This part puts one of two round filters, or a blank, in front of a slit in a monochromator. It rides on a small stepper's 4 mm shaft, which has a flat and stands 9 mm out of the wall; the shaft's axis at the wall's face is the datum. The slit lies 32 mm from the axis and is 8 mm long, across the radius; the beam there is about 9.3 mm long. The filters are 12.5 mm across and 2 thick. Places are 14 motor steps of 1.8° apart. Two 3 mm pins stand 19 mm from the axis, 43.8° to each side of the line opposite the slit, and must stop the part one step beyond its end places. A Hall switch in the wall, 16 mm opposite the slit, confirms the middle place by a 3 mm magnet. Keep 3 mm off the wall; a screen stands 13 mm from it. The slit is level with the axis, and a lid lies 35 mm above them. Peak torque 0.011 N m, speed 600°/s. Light up to 2500 nm. 120 a year.

Low inertia and an exact angle matter most. The part is milled from one piece of 6061: a 2 mm blade, a hub 12 mm across and 8 mm high, and a tail.

The blade is a sector of 40 mm radius, with corners rounded to 7.5 mm, which pass the lid by 1.2 mm at the stops. Filters and blank are 25.2° apart, which leaves 1.4 mm between the filter seats. Seats 1.2 mm deep locate the glass; openings of 11.5 mm leave the beam about 1 mm, or 1.7°, each way.

With about 5.5 × 10⁻⁶ kg m², reaching 600°/s in half the way between two places takes 250 rad/s² and 0.0014 N m, well under the motor's 0.011.

The 8 mm wide tail meets the pins at 27°, one step past the end places. It also carries the magnet.

The shaft's bore is 6 mm deep and closed, so the hub bottoms on the shaft and sets the 3 mm gap. An M3 set screw bears on the flat. The finish is carbon-black paint, since dyed anodising reflects at these wavelengths.

The part in CadQuery (millimetres):

```python
"""Filter paddle. Two filters and a blank; its hub bottoms on the motor's shaft.

The origin lies on the shaft's axis, 3 mm off the wall's face; z points away from the wall, and x to the slit at the middle place.
"""

from math import cos, hypot, radians, sin
import cadquery as cq


def polar(radius, angle, centre=(0, 0)):
    return centre[0] + radius * cos(radians(angle)), centre[1] + radius * sin(radians(angle))


WALL_T = 10
PADDLE_R = 32
PADDLE_STEP = 14 * 1.8
PADDLE_GAP, PADDLE_T, PADDLE_SEAT, PADDLE_HUB_D, PADDLE_L, PADDLE_SCREW = 3, 2, 1.2, 12, 8, 4
ORDER_FILTER_D = 12.5
ORDER_FILTER_CLEAR = 11.5
PADDLE_TAIL = 22
PADDLE_TAIL_WIDE = 8
PADDLE_FLAG = (-16, 0)
PADDLE_MAGNET = 3
SORTER_SHAFT = 4
SORTER_SHAFT_L = 15
SORTER_SINK = 4


def paddle_filters():
    return [polar(PADDLE_R, k * PADDLE_STEP) for k in (0, 1)]


spread, rim, half = PADDLE_STEP + 14, PADDLE_R + 8, PADDLE_TAIL_WIDE / 2

plate = (
    cq.Workplane("XY")
    .moveTo(-PADDLE_TAIL, half)
    .lineTo(-PADDLE_TAIL, -half)
    .lineTo(0, -half)
    .lineTo(*polar(rim, -spread))
    .threePointArc((rim, 0), polar(rim, spread))
    .lineTo(0, half)
    .close()
    .extrude(PADDLE_T)
)
plate = plate.edges("|Z").filter(lambda e: abs(e.Center().y) > rim / 2).fillet(7.5)
plate = plate.edges("|Z and <X").fillet(1)
plate = plate.union(cq.Workplane("XY").circle(PADDLE_HUB_D / 2).extrude(PADDLE_T))
plate = (
    plate.edges("|Z")
    .filter(lambda e: abs(hypot(e.Center().x, e.Center().y) - PADDLE_HUB_D / 2) < 0.01)
    .fillet(3.1)
)

top = cq.Workplane("XY", origin=(0, 0, PADDLE_T))
paddle = (
    plate.union(cq.Workplane("XY").circle(PADDLE_HUB_D / 2).extrude(PADDLE_L))
    .copyWorkplane(top)
    .pushPoints(paddle_filters())
    .cboreHole(ORDER_FILTER_CLEAR, ORDER_FILTER_D + 0.1, PADDLE_SEAT)
    .copyWorkplane(top)
    .pushPoints([PADDLE_FLAG])
    .hole(PADDLE_MAGNET + 0.1, PADDLE_SEAT)
)

shaft = (
    cq.Workplane("XY")
    .circle((SORTER_SHAFT + 0.05) / 2)
    .extrude(SORTER_SINK + SORTER_SHAFT_L - WALL_T - PADDLE_GAP)
)
screw = (
    cq.Workplane("XZ", origin=(0, 0, PADDLE_SCREW))
    .circle(3 / 2)
    .extrude(PADDLE_HUB_D / 2)
)

result = paddle.cut(shaft).cut(screw)
```
